- Closes one end of a robot's hollow control panel and joins it to the base's side member. The panel has no other fixing, and both ends use the same piece.
- Datum: the side member's front end; heights from the bench.
- Panel section, to be covered: top at 135 from 0 to 18 forward; slope down to height 94.6 at 88 forward; vertical to 75; back to 78 forward; down to 21.5.
- Panel threads, M4: 6.5 forward at 128.5; 81.5 forward at 81.5; 71.5 forward at 27.5.
- Side member threads, M4: 14 behind the datum, at 42 and 92. Its top is at 135 and its underside at 21.5.
- Load: a 150 N slap on the stop button, 54 forward.
- Hands touch the edges. 400 a year.

A flat plate is enough, because both neighbours end in the same plane. It is cut by laser from 3.04 mm 5052-H32 and follows the panel's section, then laps 22 mm onto the side member, which leaves 8 mm behind the rear screws.

The slap acts 68 mm ahead of those two screws: 150 N x 68 mm = 10.2 N m. Over their 50 mm spacing that is about 205 N each. With half of the slap itself it makes about 220 N, or 18 MPa of bearing pressure in the sheet. The panel's own three screws are spread wider.

All corners have 3 mm radii. Tumbling takes the sharpness off the cut edge and anodising finishes it. With no bend and no countersinks, either face can lie outward, so one piece serves left and right.

The part in build123d (millimetres):

```python
"""End plate."""

import math
from functools import cache
from build123d import *

CLEAR = {3: 3.4, 4: 4.5, 5: 5.5, 6: 6.6, 8: 9}  # ISO 273 medium
GAUGE_16 = 1.52
GAUGE_11 = 3.04
DECK_Z = 135
FOOT_H = 20
BASE_Z = FOOT_H + GAUGE_16  # the frame stands on the floor sheet
SIDE_WEBS = (42, 92)
NOSE_TOP, NOSE_Y, FASCIA_Y, LIP_Z = -18, -88, -78, 75
NOSE_SLOPE = 30
NOSE_Z = DECK_Z - (NOSE_TOP - NOSE_Y) * math.tan(math.radians(NOSE_SLOPE))
NOSE_PORTS = ((-6.5, 128.5), (-81.5, 81.5), (-71.5, 27.5))  # screw ports, y and z
END_PLATE_LAP, END_PLATE_SCREW_Y = 22, 14
CUT = Mode.SUBTRACT


def discs(points, d, mode=Mode.ADD):
    with Locations(*points):
        Circle(d / 2, mode=mode)


NOSE_OUTLINE = [(0, DECK_Z), (NOSE_TOP, DECK_Z), (NOSE_Y, NOSE_Z), (NOSE_Y, LIP_Z), (FASCIA_Y, LIP_Z), (FASCIA_Y, BASE_Z)]
END_PLATE_SCREWS = [*NOSE_PORTS, *[(END_PLATE_SCREW_Y, z) for z in SIDE_WEBS]]


@cache
def make_end_plate():
    with BuildPart() as plate:
        with BuildSketch(Plane.YZ) as outline:
            Polygon((END_PLATE_LAP, DECK_Z), *NOSE_OUTLINE[1:], (END_PLATE_LAP, BASE_Z), align=None)
            fillet(outline.vertices(), 3)
            discs(END_PLATE_SCREWS, CLEAR[4], CUT)
        extrude(amount=GAUGE_11)
    return plate.part


result = make_end_plate()
```
